This is the root panel of a 3.27 kg drone's left wing, 365 mm long, with a 12.5% section whose chord falls from 196 to 170 mm. From the root's leading edge, aft and up from the chord line, it takes a 15 mm sleeve, 188 mm long, for the 14 mm joiner tube between the wings (57, 6), a 10 mm carbon spar from the outer wing (76, on the camber line), a 4 mm pin (146, 3), a 12 x 18 x 8 mm tongue with an M4 bolt (32, 2.5) and a 26 x 10 x 8 mm plug (106, 3.5). A boom's pylon bolts on from below with two M3 screws, 183 mm out, 36 and 142 mm aft, 6.5 mm under the root's chord line, and its leads come down between them. The outer wing is glued to the panel's outer end. At 3 g the root sees 14.6 N m; the air is -15 to 40 °C; 50 a year are needed, and the printer takes 380 mm.

Fifty a year pay for no mould, and sleeve and spar can carry the bending, so the panel is a PA12 shell with a 0.8 mm skin, sintered on its root rib. With its locating peg it is 368 mm long.

The spar ends at the root and the sleeve 188 mm out. Bending must pass from one to the other, so solid bridges join their collars at both ends of the overlap. The outer one carries about 14.6 N m/0.18 m = 81 N, the inner one less.

Nylon shrinks 0.11 mm a metre and kelvin, carbon hardly at all. The spar is therefore bonded only at the outer end and slides elsewhere. It has 2 mm free at the root, where 35 K of cold takes 1.4.

Two ribs, 16 mm apart, straddle the pylon's screws. Webs and bosses between them hold the inserts, over flat lands on the underside. Small holes let the powder out of these cells. Windows in the ribs pass the leads.

CAD program (CadQuery, mm):

```python
"""Left inner wing: x forward, y outboard from the root, z up; zero lies on the root's chord line, 84 aft of its leading edge.

ROOT_Y, BOOM_Y and all sizes in _Z count from the aircraft's zero, which lies ROOT_Y inboard of the wing's and WING_Z below it.
"""

import math
import cadquery as cq

UP, DOWN, LEFT, RIGHT = (cq.Vector(*v) for v in ((0, 0, 1), (0, 0, -1), (0, 1, 0), (0, -1, 0)))
SKIN = 0.8
RIB = 0.8
BOND = 0.1  # glue line
TRAILING_EDGE = 1.0
CLEAR = {2: 2.4, 2.5: 2.9, 3: 3.4, 4: 4.5}  # clearance holes, by thread
INSERT_L = {2: 3, 2.5: 4, 3: 6, 4: 6}  # heat-set inserts, by thread; their hole is 1 larger than the thread
ROOT_Y, WING_Z = 75, 169
WING_SPLIT = 365  # a wing is longer than the printer
END_RIB = 1.0
INNER_RIBS = (85, 175, 191, 278)
RIB_WINDOWS = ((0.47, 0.66),)  # as shares of the chord; the leads run here
JOINT_WINDOWS = ((0.07, 0.28), (0.47, 0.68))  # in the bonded end ribs
SPAR_X = 8
SPAR_D = 10
JOINER_X = 27
JOINER_Z = 175
SLEEVE_D = 15
SLEEVE_L = 188
END_ROOM = 2  # nylon grows and shrinks along the carbon tubes, so each slides in all collars but one, and has this room at a free end
TONGUE_X, TONGUE_Z, TONGUE, WING_BOLT_Y = 52, 171.5, (12, 18, 8), 11
PLUG_X = -22
PLUG_Z = 172.5
PLUG = (26, 10, 8)
PIN_X, PIN_Z, PIN_D, PIN_L, PIN_OUT = -62, 172, 4, 32, 22  # incidence pin; it enters its slot before tongue and connector meet
POWDER_HOLES = ((-70, 0, 5), (15, -8, 4), (40, 0, 5))  # x, height over the camber line, diameter; they let the powder out of the cells at the pylon's hard point
PEG_X, PEG_D = -52, 4  # clocks the bonded sections
BOOM_Y = 258
BOOM_Z = 125
PYLON_BOLTS = (48, -58)
PYLON_FOOT = 37.5
PYLON_LANDS = (18, 12)
PYLON_BOSS_D = 8
PYLON_KEY = (6.5, 3, 1.8)  # a peg outboard of the front bolt keeps the other side's pylon off: its offset, diameter and length

# the whole wing, straight-tapered along y
SPAN = 625
LEAD = (84, 64)  # x of the leading edge at root and tip
TRAIL = (-112, -88)
RISE = 15
THICK = 0.125
CAMBER = 0.02


def row(y):
    """Leading edge, trailing edge and rise of the section at y."""
    f = y / SPAN
    return LEAD[0] + f * (LEAD[1] - LEAD[0]), TRAIL[0] + f * (TRAIL[1] - TRAIL[0]), f * RISE


def middle(x, y):
    """The point of the camber line at x, y."""
    lead, trail, rise = row(y)
    u = (lead - x) / (lead - trail)
    return cq.Vector(x, y, rise + 4 * CAMBER * (lead - trail) * u * (1 - u))


def half(x, y):
    lead, trail, _ = row(y)
    return foil_half((lead - x) / (lead - trail), lead - trail)


def body(y0, y1, wall=0.0):
    return cq.Solid.makeLoft([foil(foil_points(y, wall)) for y in (y0, y1)], True)


def block(x0, x1, y0, y1, z0, z1):
    return cq.Solid.makeBox(x1 - x0, y1 - y0, z1 - z0, cq.Vector(x0, y0, z0))


def rod(start, end, d):
    way = end - start
    return cq.Solid.makeCylinder(d / 2, way.Length, start, way)


def foil_half(u, chord):
    """Half thickness of a NACA four-digit section at u of its chord."""
    return 5 * THICK * chord * (0.2969 * math.sqrt(u) - 0.126 * u - 0.3516 * u**2 + 0.2843 * u**3 - 0.1036 * u**4) + u * TRAILING_EDGE / 2


def foil_points(y, wall=0.0, count=12):
    """Points from the trailing edge under the section, round its nose and back; with a wall, those of its inside."""
    lead, trail, rise = row(y)
    chord, end = lead - trail, 1.0

    def point(turn):
        u = 1 - math.cos(turn)
        return cq.Vector(lead - u * chord, y, rise + 4 * CAMBER * chord * u * (1 - u) + math.copysign(foil_half(u, chord), turn))

    while wall and foil_half(end, chord) < wall + 0.4:
        end -= 0.002
    turns = [math.acos(1 - end) * k / count for k in range(-count, count + 1)]
    if not wall:
        return [point(t) for t in turns]
    return [point(t) + LEFT.cross(point(t - 0.005) - point(t + 0.005)).normalized() * wall for t in turns]


def foil(points):
    curve = cq.Edge.makeSpline(points, parameters=list(range(len(points))))
    return cq.Wire.assembleEdges([curve, cq.Edge.makeLine(points[-1], points[0])])


def insert_hole(at, thread, mouth=0.0, beyond=1.5):
    """The hole, from below, for a heat-set insert whose face lies at a point, with room for the screw's tip."""
    length = INSERT_L[thread]
    return [rod(at + UP * length, at + DOWN * mouth, thread + 1), rod(at + UP * (length + beyond), at + UP, thread + 0.3)]


WING_INSERT = cq.Vector(TONGUE_X, WING_BOLT_Y, TONGUE_Z - TONGUE[2] / 2 - WING_Z)
WING_BOLT_AT = WING_INSERT + DOWN * 3.5
PYLON_INSERTS = [cq.Vector(x, BOOM_Y - ROOT_Y, BOOM_Z + PYLON_FOOT - WING_Z) for x in PYLON_BOLTS]
PYLON_KEY_AT = PYLON_INSERTS[0] + LEFT * PYLON_KEY[0]
SPAR_START, SPAR_END = middle(SPAR_X, 3), middle(SPAR_X, SPAN + 6)
SPAR_WAY = (SPAR_END - SPAR_START).normalized()


def rib_windows(y, windows, rim=2.5):
    lead, trail, _ = row(y)
    holes = []
    for shares in windows:
        front, back = (lead - u * (lead - trail) for u in shares)
        height = min(2 * (min(half(front - 2, y), half(back + 2, y)) - rim), front - back - 1)
        centre = middle((front + back) / 2, y)
        holes.append(cq.Workplane("XZ", origin=centre.toTuple()).slot2D(front - back, height).extrude(2, both=True).val())
    return holes


def rib(y, windows):
    """A rib with its windows, to be taken out of the wing's room."""
    lead, trail, rise = row(y)
    return block(trail - 5, lead + 5, y - RIB / 2, y + RIB / 2, rise - 25, rise + 25).cut(*rib_windows(y, windows))


def on_spar(y0, y1, d):
    return rod(SPAR_START + SPAR_WAY * (y0 - SPAR_START.y), SPAR_START + SPAR_WAY * (y1 - SPAR_START.y), d)


def spar_seat(y0, y1):
    """A collar round the spar, tied to both skins by a web."""
    return on_spar(y0, y1, SPAR_D + 2).fuse(block(SPAR_X - RIB, SPAR_X + RIB, y0 + 0.5, y1 - 0.5, -20, 40))


def peg(y, before, after, d):
    at = middle(PEG_X, y)
    return rod(at + RIGHT * before, at + LEFT * after, d)


def pylon_lands(height):
    """The two lands that carry a pylon."""
    return [
        cq.Workplane(origin=at.toTuple()).slot2D(width, PYLON_BOSS_D, 90).extrude(height).val()
        for at, width in zip(PYLON_INSERTS, PYLON_LANDS)
    ]


def group(shapes):
    return cq.Workplane().newObject(shapes)


def make_inner_wing():
    """From the root to the aileron: takes the joiner's sleeve, the connector and the pylon's bolts."""
    tongue_w, tongue_l, tongue_h = TONGUE
    sleeve, pin, tongue, plug = (
        cq.Vector(x, 0, z - WING_Z) for x, z in ((JOINER_X, JOINER_Z), (PIN_X, PIN_Z), (TONGUE_X, TONGUE_Z), (PLUG_X, PLUG_Z))
    )
    hard, pin_in, sleeve_in = INNER_RIBS[1:3], PIN_L - PIN_OUT, SLEEVE_L + END_ROOM
    nose_window, bearings = ((0.05, 0.17),), ((0, 10), (hard[0] - 1, sleeve_in + 1.5))

    ribs = [rib(y, RIB_WINDOWS + (nose_window if y not in hard else ((0.03, 0.12),))) for y in INNER_RIBS]
    seats = [
        *(spar_seat(a, b) for a, b in bearings),
        *(spar_seat(y - 2, y + 2) for y in INNER_RIBS if y not in hard),
        spar_seat(WING_SPLIT - 6, WING_SPLIT),
        *(rod(sleeve + LEFT * a, sleeve + LEFT * b, SLEEVE_D + 2) for a, b in (*bearings, (INNER_RIBS[0] - 2, INNER_RIBS[0] + 2))),
        *(block(SPAR_X - JOINER_X, 0, a + 0.3, b - 0.3, -4, 4).translate(sleeve) for a, b in bearings),  # solid bridges take the spar's bending over to the sleeve
        rod(pin, pin + LEFT * (pin_in + 1), PIN_D + 3),
        peg(WING_SPLIT, 3, 0, PEG_D + 2),
        block(-tongue_w / 2 - 1.2, tongue_w / 2 + 1.2, 0, tongue_l + 1.5, -tongue_h / 2 - 1.2, tongue_h / 2 + 1.2).translate(tongue),
        rod(WING_INSERT, WING_INSERT + DOWN * 12, 10.4),
        block(-PLUG[0] / 2 - 1, PLUG[0] / 2 + 1, 0, PLUG[1] + 1, -PLUG[2] / 2 - 1, PLUG[2] / 2 + 1).translate(plug),
        *(rod(p + DOWN * 12, p + UP * 30, PYLON_BOSS_D - 0.5) for p in PYLON_INSERTS),
        *(block(x - 0.6, x + 0.6, *hard, -20, 30) for x in PYLON_BOLTS),
    ]
    powder_holes = [rod(middle(x, hard[0] - 2) + UP * z, middle(x, hard[1] + 2) + UP * z, d) for x, z, d in POWDER_HOLES]
    room = (
        cq.Workplane(obj=body(END_RIB, WING_SPLIT - END_RIB, SKIN))
        .cut(group(ribs))
        .cut(group(seats))
        .union(group(powder_holes))
    )

    outside = [
        peg(WING_SPLIT, 1, 3, PEG_D),
        *pylon_lands(10),  # they also locate the pylon
        rod(PYLON_KEY_AT + DOWN * PYLON_KEY[2], PYLON_KEY_AT + UP, PYLON_KEY[1]),
    ]
    holes = [
        on_spar(SPAR_START.y - END_ROOM, WING_SPLIT + 1, SPAR_D + 2 * BOND),
        rod(sleeve + RIGHT, sleeve + LEFT * sleeve_in, SLEEVE_D + 2 * BOND),
        rod(pin + RIGHT, pin + LEFT * pin_in, PIN_D + BOND),
        block(-tongue_w / 2 - 0.4, tongue_w / 2 + 0.4, -1, tongue_l + 0.5, -tongue_h / 2 - 0.2, tongue_h / 2 + 0.4).translate(tongue),  # the bolt takes up the play under the tongue
        rod(WING_BOLT_AT, WING_BOLT_AT + DOWN * 8, 8.2),
        rod(WING_BOLT_AT + DOWN, WING_BOLT_AT + UP * 5, CLEAR[4]),
        block(-PLUG[0] / 2 - BOND, PLUG[0] / 2 + BOND, -1, PLUG[1], -PLUG[2] / 2 - BOND, PLUG[2] / 2 + BOND).translate(plug),
        block(-PLUG[0] / 2 + 1, PLUG[0] / 2 - 1, 1, PLUG[1] + 2, -PLUG[2] / 2 + 1, PLUG[2] / 2 - 1).translate(plug),
        *(h for p in PYLON_INSERTS for h in insert_hole(p, 3, 1, 2)),
        *rib_windows(WING_SPLIT, JOINT_WINDOWS),
        rod(middle(-46, 0) + RIGHT * 2, middle(-46, 0) + LEFT * 2, 9),  # for the leads and the powder
    ]
    # the leads go down into the pylon here
    lead_hole = cq.Workplane(origin=(PLUG_X + 2, BOOM_Y - ROOT_Y, 0)).box(32, 12, 16).edges("|Z").fillet(3)
    return (
        cq.Workplane(obj=body(0, WING_SPLIT))
        .union(group(outside))
        .cut(room)
        .cut(group(holes))
        .cut(lead_hole)
    )


result = make_inner_wing()
```
